The housing is the top and both sides (y ±180) of a benchtop centrifuge and carries its lid; 3,000 a year, ethanol-wiped. Datum: bench under the spindle, x rearward, y left, z up, in mm.

Four M6 posts bear it at (±138.5, ±116.2), z 256.5. The base's top is at z 20; its edge steps in to y ±178 between x −146 and 144. The bowl's gasket clips into a 332 hole. The lock hangs on M4 screws at (−180, ±54); its 18 x 6 striker enters at (−191, 0). The strut needs x 107–166, y 145–166. Hinges 48 wide pull up to 173 N on M5 screws at y ±110/±130, z 228, x 189; 72 wide gutters hang below, at z 205.

Rear panel, M4, y/z: 0/224, ±152/224, ±169/204, ±169/39. An M4 earth stud is pressed into the same rear face at 169/75, on a pad kept free of paint. Front, x −230: fascia screws (head 10, shank 5.5) slide up 10 to y ±160, z 45/125/228. Right side, x/z: 60 fan −148/76, 10 plug −191/41.

Deck and sides are one 1.52 mm DC01 sheet, laser-cut, bent and powder-coated. A moulding 419 mm long and 240 mm high would need a very large tool for 3,000 a year.

The posts carry the deck, so the sides needn't stand on the base and end 0.3 mm above it. Where the base steps in, they run on down past its edge and cover the gap.

The sides' front and rear edges are turned in, which stiffens them and gives the neighbours flat faces: 28 mm at the front for the fascia, 21 mm at the rear for the panel. The deck's rear edge turns down 43 mm and takes the hinge screws. Two tabs reach on down to z 205 for the gutters.

The fascia's screw heads enter 11 mm holes and slide up into 6 mm slots, so it comes off without opening the housing. The hinge openings are 56 mm wide and leave 4 mm on each side. Air for the fan enters through eight slots only 3.5 mm wide, which keep fingers out.

CAD program (build123d, mm):

```python
"""Housing."""

from math import cos, radians, sin
from build123d import *

SHEET = 1.52
PLATE = 3.04
HEAVY = 4.76
CLEAR = {3: 3.4, 4: 4.5, 5: 5.5, 6: 6.6}
CLINCH = {3: 4.2, 4: 5.4, 5: 6.4}  # holes of clinch nuts
BASE_Z = 17
FLOOR = BASE_Z + PLATE
NOTCH_X = (-144, 142)
DECK, HALF, REAR, DECK_FRONT, FRONT = 258, 180, 189, -214, -230
VENT_AT, VENT_D, VENT_SLOT, VENT_PITCH, VENT_COUNT = (-148, 76), 60, 3.5, 7, 8
PLUG_AT, PLUG_HOLE = (-191, 41), 10
FASCIA_SCREWS, KEYHOLE = [(y, z) for y in (-160, 160) for z in (45, 125, 228)], 10
GUTTER_Z = 205
GUTTER = (19, 72)
PANEL_SCREWS = [(0, 224), *[(s * y, z) for s in (-1, 1) for y, z in ((152, 224), (169, 204), (169, 39))]]
DECK_HOLE = 166
RING_R = 168
POST_D = 16
POST_ANGLE = 40
POST_R = RING_R + HEAVY + POST_D / 2
POSTS = [(i * POST_R * cos(radians(POST_ANGLE)), j * POST_R * sin(radians(POST_ANGLE))) for i in (-1, 1) for j in (-1, 1)]
HINGE_Y = 120
HINGE_WIDTH = 48
HINGE_SCREW_Z = 228
HINGE_PITCH = 20
HINGE_SCREWS = [(s * HINGE_Y + k * HINGE_PITCH / 2, HINGE_SCREW_Z) for s in (-1, 1) for k in (-1, 1)]
STRUT_Y = 156
STRIKER_X = -191
LOCK_SCREWS = [(-180, y) for y in (-54, 54)]
HOUSING_EARTH = (169, 75)
STANDING = (Align.CENTER, Align.CENTER, Align.MIN)


def folded(points, t, r=None):
    """The section of a bent sheet, from the corners of its middle line; the inside radius is one thickness unless given."""
    with BuildSketch() as section:
        with BuildLine():
            FilletPolyline(*points, radius=(r or t) + t / 2)
        trace(line_width=t)
    return section.sketch


def turned(profile):
    """A solid of revolution about z, from (radius, height) corners; a third number rounds that corner."""
    with BuildPart() as part:
        with BuildSketch(Plane.XZ):
            add(rounded(profile))
        revolve(axis=Axis.Z)
    return part.part


def rounded(corners):
    """A polygon; a third number rounds that corner."""
    with BuildSketch() as outline:
        add(Face(Wire.make_polygon([c[:2] for c in corners])).located(Location()))
        for x, y, r in (c for c in corners if len(c) > 2):
            fillet(outline.vertices().sort_by_distance((x, y, 0))[0], r)
    face = outline.face()
    return face if face.normal_at().Z > 0 else -face


def holes(plane, places, d, depth, blind=False):
    """Cuts round holes to that depth on both sides of the plane, in the piece being built; a blind one ends in the drill's point."""
    tip = depth + 0.3 * d * blind
    hole = turned([(0, -tip), (d / 2, -depth), (d / 2, depth), (0, tip)])
    add([plane.location * Pos(*p) * hole for p in places], mode=Mode.SUBTRACT)


m, bend, low = SHEET / 2, 2 * SHEET, FLOOR + 0.3
side, shoulder = HALF - bend, DECK - bend
with BuildPart() as housing:
    # Deck and sides
    with BuildSketch(Plane.YZ.offset(FRONT + bend)):
        add(folded([(m - HALF, BASE_Z + 0.3), (m - HALF, DECK - m), (HALF - m, DECK - m), (HALF - m, BASE_Z + 0.3)], SHEET))
    extrude(amount=REAR - FRONT - 2 * bend)
    with BuildSketch(Plane.XZ):
        add(rounded([(FRONT, 243), (FRONT + 8, 243), (DECK_FRONT, 251), (DECK_FRONT, DECK), (FRONT, DECK)]))
        add(rounded([(FRONT, BASE_Z), (NOTCH_X[0], BASE_Z), (NOTCH_X[0], low), (FRONT, low)]))
        add(rounded([(REAR, BASE_Z), (NOTCH_X[1], BASE_Z), (NOTCH_X[1], low), (REAR, low)]))
    extrude(amount=HALF, both=True, mode=Mode.SUBTRACT)
    # Return flanges of the sides
    for s in (-1, 1):
        with BuildSketch(Plane.XY.offset(low)):
            add(folded([(REAR - 8, s * (HALF - m)), (REAR - m, s * (HALF - m)), (REAR - m, s * 159)], SHEET))
        extrude(amount=shoulder - 2 - low)
        with BuildSketch(Plane.XY.offset(low + 6)):
            add(folded([(FRONT + 8, s * (HALF - m)), (FRONT + m, s * (HALF - m)), (FRONT + m, s * 152)], SHEET))
        extrude(amount=237 - low)
    with BuildSketch(Plane.YZ.offset(REAR)):
        add(rounded([(-166.5, 214), (166.5, 214), (166.5, 243), (side - 0.5, shoulder - 2), (0.5 - side, shoulder - 2), (-166.5, 243)]))
    extrude(amount=-SHEET, mode=Mode.SUBTRACT)
    # Rear flange of the deck, mitred to them
    with BuildPart():
        with BuildSketch(Plane.XZ):
            add(folded([(REAR - 8, DECK - m), (REAR - m, DECK - m), (REAR - m, 215)], SHEET))
        extrude(amount=side - 2, both=True)
        with BuildSketch(Plane.YZ.offset(REAR)):
            for s in (-1, 1):
                add(rounded([(s * 165.5, 214), (s * 165.5, 244), (s * (side - 2), shoulder - 1.5), (s * (side - 2), 214)]))
        extrude(amount=-SHEET, mode=Mode.SUBTRACT)
    with Locations(*[(REAR - m, s * HINGE_Y, GUTTER_Z) for s in (-1, 1)]):
        Box(SHEET, GUTTER[1], 12, align=STANDING)  # tabs for the gutters
    with Locations(*[(REAR - bend, s * (HALF - 2.6), DECK - 2.6) for s in (-1, 1)]):
        Box(6, 5.2, 5.2, mode=Mode.SUBTRACT)  # corner reliefs
    # Openings of the deck: bowl, strut, striker, hinges
    with BuildSketch(Plane.XY.offset(DECK)):
        Circle(DECK_HOLE)
        with Locations((139, STRUT_Y - 0.5)):
            RectangleRounded(66, 25, 4)
        with Locations((STRIKER_X, 0)):
            RectangleRounded(22, 11, 2)
    extrude(amount=-SHEET, mode=Mode.SUBTRACT)
    with Locations(*[(REAR - 6.5, s * HINGE_Y, DECK - 8) for s in (-1, 1)]):
        Box(14, HINGE_WIDTH + 8, 20, mode=Mode.SUBTRACT)
    # Round field of slots and the release hole, right side
    with BuildSketch(Plane.XZ.offset(HALF)):
        for k in range(VENT_COUNT):
            z = (k - (VENT_COUNT - 1) / 2) * VENT_PITCH
            with Locations((VENT_AT[0], VENT_AT[1] + z)):
                SlotOverall(round((VENT_D ** 2 - 4 * z * z) ** 0.5), VENT_SLOT)
        with Locations(PLUG_AT):
            Circle(PLUG_HOLE / 2)
    extrude(amount=-SHEET, mode=Mode.SUBTRACT)
    holes(Plane.XY.offset(DECK), POSTS, 7.5, SHEET)
    holes(Plane.XY.offset(DECK), LOCK_SCREWS, CLEAR[4], SHEET)
    holes(Plane.YZ.offset(REAR), PANEL_SCREWS, CLINCH[4], SHEET)
    holes(Plane.YZ.offset(REAR), [HOUSING_EARTH], 4, SHEET)
    holes(Plane.YZ.offset(REAR), HINGE_SCREWS, CLEAR[5], SHEET)
    # Keyholes for the fascia
    with BuildSketch(Plane.YZ.offset(FRONT)):
        with Locations(*[(y, z - KEYHOLE) for y, z in FASCIA_SCREWS]):
            Circle(5.5)
            SlotCenterPoint((0, KEYHOLE / 2), (0, KEYHOLE), 6)
    extrude(amount=SHEET, mode=Mode.SUBTRACT)

result = housing.part
```
